One vacuum hose comes down through a gripper, and four suction cups need it. Design the distributor between them.

It is fixed against the underside of a 6 mm plate, which has two M5 threads 44 mm apart. Their midpoint is the datum. The supply arrives through a 14 mm hole in the plate, 12 mm to one side of the datum, square to the line of the threads. The four cup hoses leave downward. All five hoses use the same push-in fitting: M5 thread 4 mm long, body 9 mm across, 16 mm high. The hoses have a 2.5 mm bore.

Pressure is 0.7 bar below the room's air, and leaks cost grip. It moves with the arm, so keep it light; splashes of water are normal. We need 1,500 each year.

A vacuum of 0.7 bar loads nothing, so the part is only a block around its holes. I saw it from 6061-T6 flat bar, 26 × 64 × 15 mm, then drill and tap it from three sides. It is tumbled and anodised.

One 6 mm gallery runs lengthwise. Its 28 mm² exceeds the 20 mm² of the four hose bores together, so it doesn't throttle them. It stops about 6 mm before the far end, which leaves a single opening to seal, with an M8×1 plug.

The inlet enters from above, in line with the hole in the plate. Four outlets leave below, 14 mm apart; between the 9 mm fittings there is room to press their release rings. All five M5 threads end at the gallery's centre.

The two screw holes stand 12 mm to the side of that row, so the screws miss the gallery and their heads clear the fittings.

CAD program (build123d, mm):

```python
"""Vacuum manifold. The origin is the middle of its top face, which lies against the plate; the datum midway between the screws is at x = -7."""

import math
from typing import NamedTuple
from build123d import *

WAYS = {"+X": (1, 0, 0), "-X": (-1, 0, 0), "+Y": (0, 1, 0), "-Y": (0, -1, 0), "+Z": (0, 0, 1), "-Z": (0, 0, -1)}
PITCH = {3: 0.5, 4: 0.7, 5: 0.8, 6: 1, 8: 1.25, 10: 1.5, 12: 1.75, 14: 1.5, 16: 2, 25: 1.5, 32: 1.5}


def polar(radius, angle, centre=(0, 0)):
    return centre[0] + radius * math.cos(math.radians(angle)), centre[1] + radius * math.sin(math.radians(angle))


def bolt_circle(d, count, start=0, centre=(0, 0)):
    return [polar(d / 2, start + 360 * k / count, centre) for k in range(count)]


def grid(width, height, centre=(0, 0)):
    return [(centre[0] + u * width / 2, centre[1] + v * height / 2) for u, v in ((1, 1), (-1, 1), (-1, -1), (1, -1))]


def point(face, at, spot=(0, 0)):
    """A point at a height along the face's axis; spot gives the other two coordinates, in the order x, y, z."""
    k = "XYZ".index(face[-1])
    return Vector(*spot[:k], at, *spot[k:])


def seat(face, at, spot=(0, 0)):
    """The place of a piece whose z axis points the way of the face."""
    return Plane(point(face, at, spot), x_dir=(0, 1, 0) if face[1] == "X" else (1, 0, 0), z_dir=WAYS[face]).location


def rounded(corners, radius=0):
    """An outline is a belt round circles (u, v, r), anticlockwise, r negative in a hollow. This gives it from corners (u, v) or (u, v, r)."""
    circles = []
    for before, here, after in zip(corners[-1:] + corners[:-1], corners, corners[1:] + corners[:1]):
        r, corner = here[2] if len(here) > 2 else radius, Vector(here[:2])
        a, b = (Vector(before[:2]) - corner).normalized(), (Vector(after[:2]) - corner).normalized()
        centre = corner + (a + b) * (r / abs(a.cross(b).Z) if r else 0)
        circles.append((centre.X, centre.Y, math.copysign(r, b.cross(a).Z)))
    return circles


def oblong(width, height, radius, centre=(0, 0)):
    return rounded(grid(width, height, centre), radius)


def belt(circles):
    """For each circle of an outline: where the belt meets it, the middle of its arc, and where it leaves."""
    normals = [math.degrees(math.atan2(b[1] - a[1], b[0] - a[0]) - math.acos((a[2] - b[2]) / math.dist(a[:2], b[:2]))) for a, b in zip(circles, circles[1:] + circles[:1])]
    arcs = []
    for (u, v, r), start, end in zip(circles, normals[-1:] + normals[:-1], normals):
        sweep = (end - start) % 360 if r > 0 else -((start - end) % 360)
        arcs.append([polar(r, start + sweep * share, (u, v)) for share in (0, 0.5, 1)])
    return arcs


class Holes(NamedTuple):
    """Like holes in one face. kind: drill (through), blind, tap (blind), nut (tapped through), sunk (for a countersunk screw), ream, fit (a bored seat) or room (milled)."""
    face: str
    at: float
    spots: list
    d: float
    depth: float
    kind: str = "drill"
    fine: float = 0
    cone: float = 140

    @property
    def pitch(self):
        return self.fine or PITCH[self.d]

    @property
    def drill_d(self):
        return self.d - self.pitch if self.kind in ("tap", "nut") else self.d + {"ream": -0.2, "sunk": 0.5}.get(self.kind, 0)

    @property
    def drill_depth(self):
        return self.depth + (3 * self.pitch if self.kind == "tap" else self.kind == "ream")

    def places(self, lift=0):
        return [seat(self.face, self.at, spot) * Pos(0, 0, lift) for spot in self.spots]


class Pocket(NamedTuple):
    face: str
    at: float
    circles: list
    depth: float


class Groove(NamedTuple):
    """The groove in a spigot along z for an O-ring, which the bore squeezes by a fifth."""
    bore: float
    cord: float
    at: float

    @property
    def floor(self):
        return round(self.bore - 1.6 * self.cord, 1)

    @property
    def width(self):
        return 1.4 * self.cord

    @property
    def ring(self):
        return math.floor(self.floor), self.cord


class Neck(NamedTuple):
    """The relief behind a spline, into which the hob runs out."""
    bore: float
    floor: float
    width: float
    at: float


MANIFOLD = (26, 64, 15)
MANIFOLD_INLET = Holes("+Z", 0, [(5, 0)], 5, MANIFOLD[2] / 2, "nut")
MANIFOLD_OUTLETS = Holes("-Z", -MANIFOLD[2], [(5, y) for y in (21, 7, -7, -21)], 5, MANIFOLD[2] / 2, "nut")
MANIFOLD_GALLERY = Holes("+Y", MANIFOLD[1] / 2, [(5, -MANIFOLD[2] / 2)], 6, 57, "blind")
MANIFOLD_PLUG = Holes("+Y", MANIFOLD[1] / 2, MANIFOLD_GALLERY.spots, 8, 7, "tap", 1)
MANIFOLD_HOLES = Holes("-Z", -MANIFOLD[2], bolt_circle(44, 2, 90, (-7, 0)), 5.5, MANIFOLD[2])


def outline(face, at, circles):
    """The sketch of an outline, at a height along the face's axis and looking its way."""
    if len(circles) == 1:
        return Face(Wire.make_circle(circles[0][2], Plane(seat(face, at, circles[0][:2]))))
    arcs, edges = [[point(face, at, p) for p in arc] for arc in belt(circles)], []
    for arc, following, circle in zip(arcs, arcs[1:] + arcs[:1], circles):
        edges += [Edge.make_three_point_arc(*arc)] if circle[2] else []
        edges.append(Edge.make_line(arc[2], following[0]))
    sketch = Face(Wire(edges))
    return sketch if sketch.normal_at().dot(Vector(WAYS[face])) > 0 else -sketch


def cut(*features):
    """Takes holes, pockets and grooves out of the piece that is being built."""
    for f in features:
        if isinstance(f, (Groove, Neck)):
            revolve(outline("+Y", 0, oblong(f.bore - f.floor, f.width, 0, (f.bore / 2, f.at))), Axis.Z, mode=Mode.SUBTRACT)
            continue
        if isinstance(f, Pocket):
            extrude(outline(f.face, f.at, f.circles), -f.depth, mode=Mode.SUBTRACT)
            continue
        r, lead = (f.drill_d / 2, 1.12 * f.d - f.drill_d / 2) if f.kind == "sunk" else (f.d / 2, 0.5 * (f.kind == "fit"))
        section = [(0, 0), (r + lead, 0), *[(r, -lead)] * bool(lead), (r, -f.depth)]
        if f.kind in ("tap", "ream"):
            section += [(f.drill_d / 2, -f.depth), (f.drill_d / 2, -f.drill_depth)]
        tip = f.drill_d / 2 * math.tan(math.radians(90 - f.cone / 2)) * (f.kind in ("tap", "ream", "blind"))
        hole = Solid.revolve(Face(Wire.make_polygon([(u, 0, z) for u, z in [*section, (0, -f.drill_depth - tip)]])), 360, Axis.Z)
        add([hole.moved(place) for place in f.places()], mode=Mode.SUBTRACT)


def lift(z):
    return Pos(0, 0, z)


with BuildPart() as manifold:
    Box(*MANIFOLD, align=(Align.CENTER, Align.CENTER, Align.MAX))
    cut(MANIFOLD_GALLERY, MANIFOLD_PLUG, MANIFOLD_INLET, MANIFOLD_OUTLETS, MANIFOLD_HOLES)

result = manifold.part
```
